- A ukulele's soundboard is glued to the edge of a side only 1.5 mm thick. This piece widens that glue edge on the right and seats the ends of two braces.
- Datum: tail end of the centreline, on the soundboard's inner face.
- The side's inner face starts 31.6 mm out and 4.2 mm up, heading 11° toward the neck, then follows arcs (radius/angle) 60.5/97°, 157.5/18°, 29.5/63° reversed, 136.5/10°, 45.5/101°.
- End blocks reach 30.5 mm from the centreline at the tail and 22.5 mm at the neck.
- Braces cross at 140 and 194 mm. They are 5 mm wide, with ends 3 mm high that stop 0.2 mm short of the side.
- Each brace end pushes inward, away from the soundboard, with up to 8 N.
- Dry indoors, never seen; 40 a year.

I make the lining 3 mm thick, which triples the width of the glue edge from 1.5 to 4.5 mm. In one piece it would strain by about 3/(2 × 31) = 4.8 % round the waist. Three 1 mm mahogany plies, bent and glued over a form, strain by at most 1.7 % each and spring back little once the glue has set.

It stays a plain strip while it is bent. Afterwards the glue edge is routed flat and the two notches are cut, 5.1 mm wide to leave 0.1 mm for glue beside the brace. They are 3 mm deep, so a brace end lies level with the glue edge and bears on solid wood. With about 13 mm² of floor, 8 N presses at 0.6 MPa. The lining is 7 mm high, which leaves 4 mm under each notch. It runs from block to block with a small gap at each end.

The part in FreeCAD (millimetres):

```python
"""Right top lining.

Z runs from the soundboard's outer face toward the back, so the brief's datum, on the inner face, lies at Z = 1.8.
"""

from math import copysign, cos, radians, sin
import FreeCAD as App
import Part
from FreeCAD import Vector

BOUTS = [(146, 11), (62, 97), (159, 18), (28, -63), (138, 10), (47, 101), (185, 6)]
TAIL_FLAT = 4
PLATE_T, SIDE_T = 1.8, 1.5
LINING_T = 3
LINING_H = 7
BRACE_W = 5
BRACE_END = 3
TOP_BRACES = (194, 140)
NOTCH_PLAY = 0.1  # for the glue across a brace's notch
NOTCH_L = 200  # right across the lining


def rim(inset=0):
    """The bouts of the right half of the outline, from tail to neck, so far inside it.

    Each is the start, middle and end of an arc.
    """
    x, y, heading = TAIL_FLAT, inset, 0
    arcs = []
    for radius, angle in BOUTS:
        r = copysign(radius, angle) - inset
        cx, cy = x - r * sin(radians(heading)), y + r * cos(radians(heading))
        arc = [
            (cx + r * sin(radians(a)), cy - r * cos(radians(a)))
            for a in (heading, heading + angle / 2, heading + angle)
        ]
        arcs.append(arc)
        x, y = arc[-1]
        heading += angle
    return arcs


def strip(z, inset, thickness, span=slice(None)):
    """A bent strip along the right half of the rim, seen on its edge."""
    outer, inner = [
        [[Vector(x, y, z) for x, y in arc] for arc in rim(i)[span]]
        for i in (inset, inset + thickness)
    ]
    edges = [Part.Arc(*arc).toShape() for arc in outer]
    edges.append(Part.makeLine(outer[-1][2], inner[-1][2]))
    for start, middle, end in reversed(inner):
        edges.append(Part.Arc(end, middle, start).toShape())
    edges.append(Part.makeLine(inner[0][0], outer[0][0]))
    return Part.Face(Part.Wire(edges))


LINING_SPAN = slice(1, -1)  # from block to block


def make_right_top_lining():
    lining = strip(PLATE_T, SIDE_T, LINING_T, LINING_SPAN).extrude(Vector(0, 0, LINING_H))

    # The seats for the braces: each end bears on its floor, and is glued between its flanks
    notch_w = BRACE_W + NOTCH_PLAY
    notches = [
        Part.makeBox(
            NOTCH_L,
            notch_w,
            2 * BRACE_END,
            Vector(-NOTCH_L / 2, y - notch_w / 2, PLATE_T - BRACE_END),
        )
        for y in TOP_BRACES
    ]
    return lining.cut(notches)


result = make_right_top_lining()
Part.show(result)
```
